Melts 1.75 mm filament just above a print nozzle, at up to 250 °C.

- Nozzle: M6 thread, 5.5 mm long, from below. Heat-break tube: M6, 6 mm long, from above. Their ends must press together inside the part, or melt leaks out.
- One cartridge heater, 6 x 20 mm, 40 W.
- Two cartridge sensors, 3 x 15 mm: one for control, one for an independent cut-out at 260 °C.
- All three must be replaceable with a hex key from below, and their leads leave to the rear.
- A sheet guard stands 12.8 mm to the left of the nozzle's axis and 26.8 mm to the right. Keep 2 mm of air.
- Warm-up from 20 to 250 °C within two minutes.
- Forces are those of tightening the nozzle. 100 a year.

Fast, even heating asks for a small block that conducts well: aluminium 6061-T6, left bare, 30 x 16 x 11.5 mm. Its height equals the two M6 threads, 5.5 + 6 mm, so nozzle and tube meet inside one through thread. It weighs about 12 g: 12 x 0.9 x 230 / 40 = 62 s for the block alone, before losses.

All three cartridge bores run front to back. The heater lies 8.5 mm right of the nozzle. One sensor is to the left and the other beyond the heater, with at least 1.7 mm of metal between neighbouring holes. The block reaches from 10 mm left to 20 mm right and clears the guard on both sides.

The bores lie 7 mm up, above mid-height. This leaves 4 mm under the heater for the thread of an M3 set screw. Each cartridge has such a screw from below.

The part in CadQuery (millimetres):

```python
"""Heater block. Drawn about the nozzle's axis."""

import cadquery as cq

DOWN = (0, 0, -1)
BACK = (0, 1, 0)
CARTRIDGE, SENSOR = (6, 20), (3, 15)  # heaters and temperature sensors; each lies in a reamed bore
HOT_X, HOT_D, HOT_H, HOT_BORE_H, HEATER_X, THERMISTOR_X, CUT_OUT_X = (-10, 20), 16, (18.5, 30), 7, 8.5, -6.3, 15.5


def holes(body, points, out, d, depth):
    """Holes that start at points on a face that looks toward out. One of a screw's own diameter is tapped."""
    for p in points:
        body = body.cut(cq.Workplane(cq.Plane(origin=p, normal=out)).circle(d / 2).extrude(-depth))
    return body


height = HOT_H[1] - HOT_H[0]
body = (
    cq.Workplane("XY")
    .center((HOT_X[0] + HOT_X[1]) / 2, 0)
    .rect(HOT_X[1] - HOT_X[0], HOT_D)
    .extrude(height)
    .edges("|Z")
    .fillet(1)
    .cut(cq.Workplane("XY").circle(6 / 2).extrude(height))
)
body = holes(body, [(HEATER_X, HOT_D / 2, HOT_BORE_H)], BACK, CARTRIDGE[0] + 0.1, HOT_D)
body = holes(body, [(x, HOT_D / 2, HOT_BORE_H) for x in (THERMISTOR_X, CUT_OUT_X)], BACK, SENSOR[0] + 0.1, HOT_D)
body = holes(body, [(x, 0, 0) for x in (HEATER_X, THERMISTOR_X, CUT_OUT_X)], DOWN, 3, HOT_BORE_H)

result = body
```
